In a toy's battery bay, a single contact presses on one end of an AA cell and passes its current to a lead. There are two per toy, 200,000 a year.

Datum: the cell's axis, and the bay's end wall behind the contact. The cells are 49.2 to 50.5 mm long and the end walls 53.9 apart, with a spring contact at both ends, so each gap is 1.7 to 2.35 mm. The cell's button is 5.1 mm across. Grooves at the end wall take a flat edge up to 0.3 mm thick on each side, 12.4 mm apart. The contact slides in from below until it meets the roof, 7.4 mm above the axis. The roof is 1.6 mm thick with a slit for a strip 3 mm wide, and a 1 mm wire is soldered above it. The current reaches 0.9 A. It must not drop out when the toy is turned over.

A coil spring would need a separate plate and a joint. One stamping in 0.25 mm spring steel does it all, nickel plated so that it solders and does not rust.

The plate is 12 mm wide and slides into the grooves by its edges. A tongue, 5.4 mm wide and 8.2 long beyond its bend, is cut free by 0.6 mm slits. It starts 1.5 mm above the plate's lower edge, so it meets the cell's button at the button's upper edge, just below its own tip: pressed back, the tip lies 0.1 to 0.3 mm above that edge. The tongue is bent out by 18 degrees, so its free tip stands 2.9 mm off the end wall, 0.5 mm more than the widest gap. The model shows it free, without a cell. Bent by only 11 degrees, the tip would stand about 1.85 mm off the wall, within the range of gaps that the cells leave, but it would stop 0.5 mm short of the shortest cell at each end, and the toy would go dead. The spring contact at the cell's other end needs the same 18 degrees: with 11 there, the two would together reach about 4.7 mm, no more than the shortest cell leaves, and would hardly press on it. The longest cell presses the tip back 1.2 mm, which stresses the tongue's root to about 1,250 MPa, so the strip is ordered with a yield strength of at least 1,300 MPa. The force on the shortest and longest cell is to be measured.

On top a tag 3 mm wide goes through the roof's slit and is folded over by 45 degrees. That locks the contact in place. A 1.5 mm eye in the tag hooks the wire while it is soldered.

The model, in CadQuery:

```python
"""End contact as fitted, before the cells go in, its tongue free and its tag folded: x points up from the cell's axis, z from the end wall toward the cell."""

import math
import cadquery as cq

CELL_Z = 12
BAY_ROOF = 19.4
CONTACT_T, CONTACT_W, CONTACT_R, CONTACT_FOOT, TONGUE_W, TONGUE_L, TONGUE_SLIT = 0.25, 12, 0.5, 4.6, 5.4, 8.2, 0.6
TONGUE_ROOT = 1.5
TONGUE_R = 2
TONGUE_BEND = 18  # free angle; the cells press the tongue back
TAG = (3, 6)
TAG_HOLE = 1.5
TAG_NECK, TAG_R, TAG_FOLD = 1.15, 1, 45  # folded over the roof after fitting
CONTACT_SPAN = (CONTACT_FOOT - CELL_Z, BAY_ROOF - CELL_Z)
TONGUE_X = CONTACT_SPAN[0] + TONGUE_ROOT


def tag_end(fold):
    """A tag beyond its neck, folded by so many degrees."""
    hinge = TAG_R + CONTACT_T
    long = TAG[1] - TAG_NECK - math.radians(fold) * (TAG_R + CONTACT_T / 2)
    end = (
        cq.Workplane("XY")
        .box(long, TAG[0], CONTACT_T, centered=(False, True, False))
        .edges("|Z and >X")
        .fillet(CONTACT_R)
        .faces(">Z")
        .workplane(origin=(long - TAG[0] / 2, 0, 0))
        .hole(TAG_HOLE)
        .rotate((0, 0, hinge), (0, -1, hinge), fold)
    )
    bend = (
        cq.Workplane("YZ")
        .moveTo(0, CONTACT_T / 2)
        .rect(TAG[0], CONTACT_T)
        .revolve(fold, (0, hinge), (-1, hinge))
    )
    return bend.union(end)


def on_bend(radius, angle):
    """A point of the tongue's bend, so many radians from its root."""
    return radius * math.sin(angle), TONGUE_R + CONTACT_T - radius * math.cos(angle)


low, high = CONTACT_SPAN
bend = math.radians(TONGUE_BEND)
along, up = math.cos(bend), math.sin(bend)
tongue = (
    cq.Workplane("XZ", origin=(TONGUE_X, 0, 0))
    .moveTo(0, 0)
    .threePointArc(on_bend(TONGUE_R + CONTACT_T, bend / 2), on_bend(TONGUE_R + CONTACT_T, bend))
    .line(TONGUE_L * along, TONGUE_L * up)
    .line(-CONTACT_T * up, CONTACT_T * along)
    .line(-TONGUE_L * along, -TONGUE_L * up)
    .threePointArc(on_bend(TONGUE_R, bend / 2), (0, CONTACT_T))
    .close()
    .extrude(TONGUE_W / 2, both=True)
)

neck = (
    cq.Workplane("XY")
    .box(2 * TAG_NECK, TAG[0], CONTACT_T, centered=(True, True, False))
    .translate((high, 0, 0))
)
window = (
    cq.Workplane("XY")
    .box(
        bend * (TONGUE_R + CONTACT_T / 2) + TONGUE_L + TONGUE_SLIT,
        TONGUE_W + 2 * TONGUE_SLIT,
        CONTACT_T,
        centered=(False, True, False),
    )
    .translate((TONGUE_X, 0, 0))
)
plate = (
    cq.Workplane("XY")
    .box(high - low, CONTACT_W, CONTACT_T, centered=(True, True, False))
    .edges("|Z")
    .fillet(CONTACT_R)
    .translate(((low + high) / 2, 0, 0))
    .union(neck)
    .cut(window)
    .union(tongue)
    .union(tag_end(TAG_FOLD).translate((high + TAG_NECK, 0, 0)))
)

result = plate
```
